This is the lid of a 50 litre pesticide tank on a drone, opened with wet gloves at every fill. It screws onto a neck with a 116 × 3 mm outside thread that runs from 8 to 19 mm above the tank; the neck ends at 20 mm and has a flange 128 mm across and 2.5 mm high at its foot. A rubber gasket, 118 × 104 × 2.4 mm, seals on the neck's end and must stay in the lid when it comes off. While two pumps draw 16 L/min, air has to get in but no liquid out, past a bought umbrella valve 21 mm across that needs a 6 mm hole in a 3 mm wall. 2,000 a year.

For wet gloves the cap wants a big grip, so it has an outer rim 147 mm across with 18 ribs, round a separate threaded sleeve. Making the sleeve itself that thick would leave sink marks and a slow cycle. It is injection moulded in PP, which stands up to the chemicals; thread and gasket groove are cut on the lathe.

The groove is 118 mm across and 2.4 mm high, wider than the 116 mm thread below it. The gasket's edge snaps in and can't fall out. The cap's foot stays 4 mm above the tank, clear of the neck's flange.

The crown is 3 mm thick. A ring of it is raised by 4 mm, which stiffens it and leaves a dish in the middle for the vent. Six holes of 2.5 mm lie round the valve's stem, over its umbrella. They have 29 mm² together, so 16 L/min passes at 9 m/s, with a pressure drop too small to matter.

The model, in FreeCAD:

```python
"""Filler cap."""

import math
import FreeCAD as App
import Part
from FreeCAD import Vector


def sin(degrees):
    return math.sin(math.radians(degrees))


def cos(degrees):
    return math.cos(math.radians(degrees))


def tan(degrees):
    return math.tan(math.radians(degrees))


def polar(radius, degrees, centre=(0, 0)):
    return centre[0] + radius * cos(degrees), centre[1] + radius * sin(degrees)


def corner_arc(before, corner, after, radius):
    """Start, middle and end of the arc that rounds a corner."""
    a, b = (before - corner).normalize(), (after - corner).normalize()
    half = a.getAngle(b) / 2
    reach = radius / math.tan(half)
    return corner + a * reach, corner + (a + b).normalize() * (radius / math.sin(half) - radius), corner + b * reach


def outline(corners):
    """A face in the XZ plane from corners (x, z) or (x, z, radius)."""
    spots = [Vector(c[0], 0, c[1]) for c in corners]
    runs = [corner_arc(spots[k - 1], p, spots[(k + 1) % len(spots)], c[2]) if len(c) > 2 else (p,) for k, (p, c) in enumerate(zip(spots, corners))]
    edges = []
    for run, following in zip(runs, runs[1:] + runs[:1]):
        if len(run) == 3:
            edges.append(Part.Arc(*run).toShape())
        if (following[0] - run[-1]).Length > 1e-5:
            edges.append(Part.LineSegment(run[-1], following[0]).toShape())
    return Part.Face(Part.Wire(edges))


def turned(corners):
    """A solid of revolution about z from corners (radius, z) or (radius, z, rounding)."""
    return outline(corners).revolve(Vector(0, 0, 0), Vector(0, 0, 1), 360)


def post(start, end, d):
    """A cylinder between two points."""
    start, way = Vector(*start), Vector(*end) - Vector(*start)
    return Part.makeCylinder(d / 2, way.Length, start, way)


def tapered(x0, x1, y0, y1, z0, z1, draft):
    """A block that has these sizes at z0 and narrows toward z1."""
    lean = abs(z1 - z0) * tan(draft)
    # a wedge narrows along y, so it is stood up afterwards
    block = Part.makeWedge(x0, z0, -y1, -y1 + lean, x0 + lean, x1, z1, -y0, -y0 - lean, x1 - lean)
    return block.rotated(Vector(0, 0, 0), Vector(1, 0, 0), 90)


FILLER_THREAD = 116
NECK_FLANGE = 2.5
NECK_H = 20
THREAD_PITCH = 3
SEAL_T = 2
THREAD_DEPTH = 0.55 * THREAD_PITCH
FILLER_CAP_D, CAP_TOP, CAP_WALL, CAP_BAND = 146, 3, 2.5, 7
VENT_D, AIR_HOLE, AIR_HOLES = 6, 2.5, [polar(7, a) for a in range(0, 360, 60)]  # air comes in past an umbrella valve under these holes
GASKET_GROOVE = (FILLER_THREAD + 2, SEAL_T + 0.4)  # the gasket's rim is snapped into it, and stays in the cap

CAP_FOOT, CAP_SEAT = NECK_FLANGE + 1.5, NECK_H + SEAL_T


def filler_cap_moulding():
    """A threaded sleeve inside a ribbed rim; the vent sits in a shallow dish."""
    r, thread, top = FILLER_CAP_D / 2, FILLER_THREAD / 2, CAP_SEAT + CAP_TOP
    outer = turned([(0, CAP_FOOT), (r + 0.6, CAP_FOOT), (r + 0.4, CAP_FOOT + CAP_BAND), (r - 1.6, CAP_FOOT + CAP_BAND), (r - 2, top, 4), (thread - 2, top), (thread - 5, top + 4, 2), (22, top + 4, 2), (19, top), (0, top)])
    rib = tapered(r - 4, r, -2, 2, CAP_FOOT + CAP_BAND - 1, top - 4, 2)
    ribs = [rib.rotated(Vector(0, 0, 0), Vector(0, 0, 1), a) for a in range(0, 360, 20)]
    outer = outer.multiFuse(ribs).removeSplitter()
    bore = turned([(0, 0), (thread - THREAD_DEPTH, 0), (thread - THREAD_DEPTH - 0.2, CAP_SEAT), (thread - 6.5, CAP_SEAT), (thread - 8.5, top + 1), (24.5, top + 1), (21, CAP_SEAT), (VENT_D / 2, CAP_SEAT), (VENT_D / 2, top + 1), (0, top + 1)])
    groove = turned([(thread + CAP_WALL + 0.5, 0), (r - 0.5 - CAP_WALL, 0), (r - 2 - CAP_WALL, CAP_SEAT, 1), (thread + CAP_WALL + 0.9, CAP_SEAT, 1)])
    return outer, [bore, groove, *(post((x, y, CAP_SEAT - 1), (x, y, top + 1), AIR_HOLE) for x, y in AIR_HOLES)]


cap, hollow = filler_cap_moulding()
for room in hollow:
    cap = cap.cut(room)
cap = cap.cut(post((0, 0, 0), (0, 0, CAP_SEAT), FILLER_THREAD))
cap = cap.cut(post((0, 0, CAP_SEAT - GASKET_GROOVE[1]), (0, 0, CAP_SEAT), GASKET_GROOVE[0]))

result = cap.removeSplitter()
Part.show(result)
```
